Where a cross-tie meets a hollow aluminium rail of an overhead bridge crane, an M10 bolt runs right through the rail, and this part must carry the bolt's 15 kN clamping force past the rail's thin outer wall. Measured from the rail's inner face, the near wall is 3.5 mm thick with an 11 mm hole, and the outer face lies at 100 mm with a 16.5 mm hole, through which the part goes in; the bolt's head, 16 mm across flats, follows from that side. The chamber between them is 30 mm high, the hall is dry, and 320 are needed a year.

The bolt should squeeze only the near wall and the tie, so the force has to pass from its head to the inside of that wall. A plain tube does this.

- **Length:** 98 mm, from the near wall's inside at 3.5 mm to 1.5 mm proud of the outer face at 100 mm. Flush with that face, at 96.5 mm, it would be too short: the bolt's head is nearly 18 mm across its corners, wider than the 16.5 mm hole, so where the rail is slightly wide or the sleeve slightly short, the head would press on the thin outer wall.
- **Section:** 16 mm outside, to pass the 16.5 mm hole, with a 2.5 mm wall. The 11 mm bore clears the M10 bolt.
- **Stress:** 15 kN on 106 mm² is 141 MPa, below the 235 MPa yield of mild steel. A much harder pull on the bolt would use up that margin, so the torque must be kept.

It is sawn from stock tube and zinc-plated. It stays loose and needs no weld, which suits an aluminium rail.

The part in OpenSCAD (millimetres):

```openscad
// Tie sleeve. z = 0 lies on the near wall's inside, 3.5 mm from the rail's inner face.

$fn = 96;

TRACK_W = 100;
TRACK_WALL = 3.5;
BEAM_SLEEVE = [16, 2.5];  // outer diameter, wall
SLEEVE_PROUD = 1.5;  // keeps the bolt's head off the outer wall

eps = 0.01;

module round_tube(d, wall, length) {
    difference() {
        cylinder(d = d, h = length);
        translate([0, 0, -eps])
            cylinder(d = d - 2 * wall, h = length + 2 * eps);
    }
}

module tie_sleeve() {
    round_tube(BEAM_SLEEVE[0], BEAM_SLEEVE[1], TRACK_W - TRACK_WALL + SLEEVE_PROUD);
}

tie_sleeve();
```
